- Job: close the blind ends of two air cylinders and lead air into each from a hole beside it.
- Datum: inner face; y from the body's middle, z from its underside.
- Body end: 64 x 35 mm, with 45 degree bevels on its corners, 4 mm at the underside and 3 mm at the top. Cylinders of 22 mm, with mouths widened to 23 mm, at (±18, 15).
- Air holes: (-7.3, 23) for the cylinder at -18, (6, 22.5) for the one at +18. The two lines must stay apart.
- Seals: rubber sheet 1.2 mm thick, in a 1.7 mm band round each cylinder and its 6 mm wide air way.
- Body threads: M2.5 at (±29.5, 5), (±29.5, 30), (-4, 32.5) and (4, 2.5). Dowels: 2.5 mm, standing out 2 mm, at (3, 32) and (0, 10).
- Pressure: 8 bar, one cylinder at a time.
- Thickness: 6 mm at most.
- Dry indoor use; 500 a year.

Nothing moves against this cover, so it can be thin. Pressure on one 23 mm mouth is 0.8 × 415 = 332 N, taken mainly by the four nearest screws. With 3.6 mm left over the cylinder's middle, plate bending is about 1.24 × 0.8 × 13.2² / 3.6² = 13 MPa. That suits 6061-T6 flat bar, milled on both faces and hard anodised.

The total is 4.5 mm. Notches 2.5 mm deep sink the M2.5 heads flush and leave 2 mm under them. Where a lower corner notch crosses the edge of a gasket pocket, only 1.1 mm is left. M2.5 x 6 screws then reach 4 mm into the body.

Each pocket follows the cylinder and its air hole in one outline. Inside the gasket, the pocket itself is the air way. The squeezed rubber can only spread inward, from 1.7 to 1.7 × 1.2 / 0.9 = 2.27 mm, so about (6 - 2 × 0.57) × 0.9 = 4.4 mm² stays open. No separate groove is needed. The pocket is 0.9 mm deep, so the rubber is squeezed by a quarter when metal meets metal.

The dowel sockets are blind, 2.54 mm across, a light slip over the pins.

CAD program (CadQuery, mm):

```python
"""End cover. Its inner face lies at x = 0."""

import math
import cadquery as cq

SIDES = (-1, 1)  # near, far
DRILL_POINT = 140
EDGE = 0.3  # broken edges and lead-ins
WIDTH = 64
HEIGHT = 35
BEVEL, FOOT_BEVEL = 3, 4
BORE, BORE_Y, BORE_Z = 22, 18, 15  # cylinders
BORE_LEAD = 0.5  # 30 degree lead-in for the seals
END_COVER_T = 4.5
GASKET_SEAT = 0.9
GASKET_BAND, GASKET_BLEND = 1.7, 2
DOWEL_D = 2.5
DOWEL_PLAY = 0.04
DOWELS, DOWEL_SOCKET = [(3, 32), (0, 10)], 2.4
REAM_STOCK, REAM_ROOM = 0.2, 0.6
SCREW_Y, SCREW_Z, SCREW_HOLE = 29.5, 5, 2.9
NOTCH_R = 2.75
NOTCH_WIDTH = 8
END_NOTCH_DEPTH = 2.5
END_SCREWS = [(s * SCREW_Y, z) for s in SIDES for z in (SCREW_Z, HEIGHT - SCREW_Z)] + [(-4, HEIGHT - 2.5), (4, 2.5)]
SLANT_Y = 6
SLANT_Z = 22.5
DUCT_WIDTH = 6  # bay in each end gasket, from the outlet to the cylinder


def point_length(d):
    return d / 2 / math.tan(math.radians(DRILL_POINT / 2))


def ream(d, depth):
    """A reamed hole from x = 0 along +x, with its drilled root and a 45 degree lead-in."""
    drill_d = round(d - REAM_STOCK, 1)
    root = depth + REAM_ROOM
    profile = [
        (0, 0),
        (0, d / 2 + EDGE),
        (EDGE, d / 2),
        (depth, d / 2),
        (depth, drill_d / 2),
        (root, drill_d / 2),
        (root + point_length(drill_d), 0),
    ]
    return cq.Workplane("XY").polyline(profile).close().revolve(360, (0, 0), (1, 0))


def body_corners():
    """The outline that housing and covers share, anticlockwise in (y, z)."""
    far = [(WIDTH / 2 - FOOT_BEVEL, 0), (WIDTH / 2, FOOT_BEVEL), (WIDTH / 2, HEIGHT - BEVEL), (WIDTH / 2 - BEVEL, HEIGHT)]
    return far + [(-y, z) for y, z in reversed(far)]


def notch_box(y, z):
    """The notch round a cover screw's head, open to the nearest edges: y0, y1, z0, z1."""
    out = 10
    z0, z1 = (z - out, z + NOTCH_R) if z < HEIGHT / 2 else (z - NOTCH_R, z + out)
    if abs(y) < SCREW_Y:
        return y - NOTCH_WIDTH / 2, y + NOTCH_WIDTH / 2, z0, z1
    return (y - NOTCH_R, y + out, z0, z1) if y > 0 else (y - out, y + NOTCH_R, z0, z1)


def notch(screw):
    y0, y1, z0, z1 = notch_box(*screw)
    return (
        cq.Workplane("XY")
        .box(END_NOTCH_DEPTH, y1 - y0, z1 - z0, centered=(False, True, True))
        .edges("|X")
        .fillet(NOTCH_R)
        .translate((END_COVER_T - END_NOTCH_DEPTH, (y0 + y1) / 2, (z0 + z1) / 2))
    )


def gasket_pocket(side):
    """An even band round the openings, blended where they meet."""
    margin = GASKET_BAND + GASKET_BLEND
    bore_y, duct_y = side * BORE_Y, side * SLANT_Y
    dy, dz = bore_y - duct_y, BORE_Z - SLANT_Z
    width = DUCT_WIDTH + 2 * margin
    return (
        cq.Workplane("YZ")
        .moveTo(bore_y, BORE_Z)
        .circle(BORE / 2 + BORE_LEAD + margin)
        .extrude(GASKET_SEAT)
        .moveTo((bore_y + duct_y) / 2, (BORE_Z + SLANT_Z) / 2)
        .slot2D(math.hypot(dy, dz) + width, width, math.degrees(math.atan2(dz, dy)))
        .extrude(GASKET_SEAT)
        .faces("<X")
        .wires()
        .toPending()
        .offset2D(-GASKET_BLEND)
        .extrude(GASKET_SEAT, combine=False)
    )


cover = (
    cq.Workplane("YZ")
    .polyline(body_corners())
    .close()
    .extrude(END_COVER_T)
    .faces(">X")
    .edges()
    .chamfer(EDGE)
)
for screw in END_SCREWS:
    cover = cover.cut(notch(screw))
cover = cover.cut(cq.Workplane("YZ").pushPoints(END_SCREWS).circle(SCREW_HOLE / 2).extrude(END_COVER_T))
for side in SIDES:
    cover = cover.cut(gasket_pocket(side))
for y, z in DOWELS:
    cover = cover.cut(ream(DOWEL_D + DOWEL_PLAY, DOWEL_SOCKET).translate((0, y, z)))

result = cover
```
